A small servo needs a cup to close its underside, cover the electronics and take the screws that hold the whole case together. 50,000 a year are needed.

Datum: middle of the underside, z up, lead end at -x; sizes in mm.

- It meets the middle case at z 9.2, where that is 30.8 x 16.3 outside, and must be located sideways there.
- Four 1.4 mm thread-forming screws come down on a 27.7 x 13.2 pattern; their tips end at z 5.5.
- A circuit board, 26.6 x 13 x 0.8 with cut corners, hangs from soldered pins with its underside at z 2.5. It should be caught if the pins give way.
- The lowest pins reach z 1.7.
- At -x the rim presses on the neck of a soft lead grommet, 5.4 wide.
- The servo passes through an opening of 34 x 18.

The cup carries little load beyond its screws, so thin walls are enough: 1.2 mm at the rim and a 1.1 mm floor, which stays 0.6 mm below the lowest pins. It is moulded in glass-filled nylon, which takes thread-forming screws without inserts, and 1 degree of draft lets it leave the mould.

Four corner posts merge with the walls and have 1.15 mm pilot holes. Each screw reaches 3.7 mm below the seam. A countersink at each mouth leads the screw in.

A tongue 0.5 mm thick and 0.6 mm high locates the seam on both sides and at the far end. It is left out at the lead end, where the plain rim has to press on the grommet.

Four small ledges end 0.2 mm under the board. They catch it if it sags, but never push against its solder joints. The underside also has a shallow round dimple, backed by a pad that keeps the floor's thickness even.

The part in CadQuery (millimetres):

```python
"""Bottom case."""

import cadquery as cq

LENGTH = 31
WIDTH = 16.5
CORNER_R = 1.5
LOWER_SEAM, UPPER_SEAM = 9.2, 19.4
WALL = 1.2
ROOF = 1.1
CUP_DRAFT = 1
SLACK = 0.2  # where a part lies between two shells and must not hold them apart
LEAD_IN = 0.3
BASE_EDGE_R = 0.5
DIMPLE_D, DIMPLE_DEPTH, DIMPLE_PIP_D = 2.4, 0.6, 1.0  # recess in the base
TONGUE_T, TONGUE_H = 0.5, 0.6  # locates the lower seam
RIB_T, INNER_R = 0.9, 0.4  # inner ribs, and the fillet where floor meets wall
SCREW_PITCH = (27.7, 13.2)
CLEAR_D, PILOT_D, PILOT_FLOOR, POST_R = 1.5, 1.15, 2.2, 1.7
DECK_Z = UPPER_SEAM - ROOF
MOTOR_L = 15
BOARD_T = 0.8
BOARD_TOP = DECK_Z - MOTOR_L
LEDGE_PITCH, LEDGE_Y = 18, 6


def upward(z):
    return cq.Workplane("XY", origin=(0, 0, z))


def downward(z):
    """A workplane that faces down; its y runs against the product's."""
    return cq.Workplane(cq.Plane(origin=(0, 0, z), xDir=(1, 0, 0), normal=(0, 0, -1)))


def room_outline(inset, post_r=POST_R):
    """The case's inside: a rectangle less the four screw posts."""
    return (
        cq.Sketch()
        .rect(LENGTH - 2 * inset, WIDTH - 2 * inset)
        .rarray(*SCREW_PITCH, 2, 2)
        .circle(post_r, mode="s")
        .reset()
        .clean()
        .vertices()
        .fillet(INNER_R + LEAD_IN)
        .reset()
    )


ledge_top = BOARD_TOP - BOARD_T - SLACK

case = (
    downward(LOWER_SEAM)
    .placeSketch(cq.Sketch().rect(LENGTH, WIDTH).vertices().fillet(CORNER_R))
    .extrude(LOWER_SEAM, taper=CUP_DRAFT)
    .faces("<Z")
    .edges()
    .fillet(BASE_EDGE_R)
)
room = downward(LOWER_SEAM).placeSketch(room_outline(WALL)).extrude(LOWER_SEAM - ROOF, taper=CUP_DRAFT)
case = (
    case.cut(room)
    .faces(cq.selectors.NearestToPointSelector((0, 0, ROOF)))
    .edges()
    .fillet(INNER_R)
)

# Tongue along both sides and the far end, at +x
tongue_outline = (
    room_outline(WALL - TONGUE_T, POST_R + LEAD_IN)
    .rect(LENGTH - 2 * WALL, WIDTH - 2 * WALL, mode="s")
    .push([(-LENGTH / 2, 0)])
    .rect(2 * WALL, WIDTH, mode="s")
    .reset()
)
case = case.union(upward(LOWER_SEAM).placeSketch(tongue_outline).extrude(TONGUE_H, taper=CUP_DRAFT))

# Four ledges catch the board, which hangs on the motor's tags and the potentiometer's pins
ledge_end = (WIDTH - WALL) / 2
case = case.union(
    upward(ROOF)
    .rarray(LEDGE_PITCH, ledge_end + LEDGE_Y, 2, 2)
    .rect(RIB_T, ledge_end - LEDGE_Y)
    .extrude(ledge_top - ROOF)
)

# Dimple, backed by a pad that keeps the floor even
case = case.union(upward(ROOF).circle(DIMPLE_D / 2 + ROOF).extrude(DIMPLE_DEPTH, taper=45))
case = case.cut(upward(0).circle(DIMPLE_D / 2).circle(DIMPLE_PIP_D / 2).extrude(DIMPLE_DEPTH))

# Pilot holes for the thread-forming screws
case = (
    case.copyWorkplane(upward(LOWER_SEAM))
    .rarray(*SCREW_PITCH, 2, 2)
    .cskHole(PILOT_D, CLEAR_D, 60, depth=LOWER_SEAM - PILOT_FLOOR)
)

result = case
```
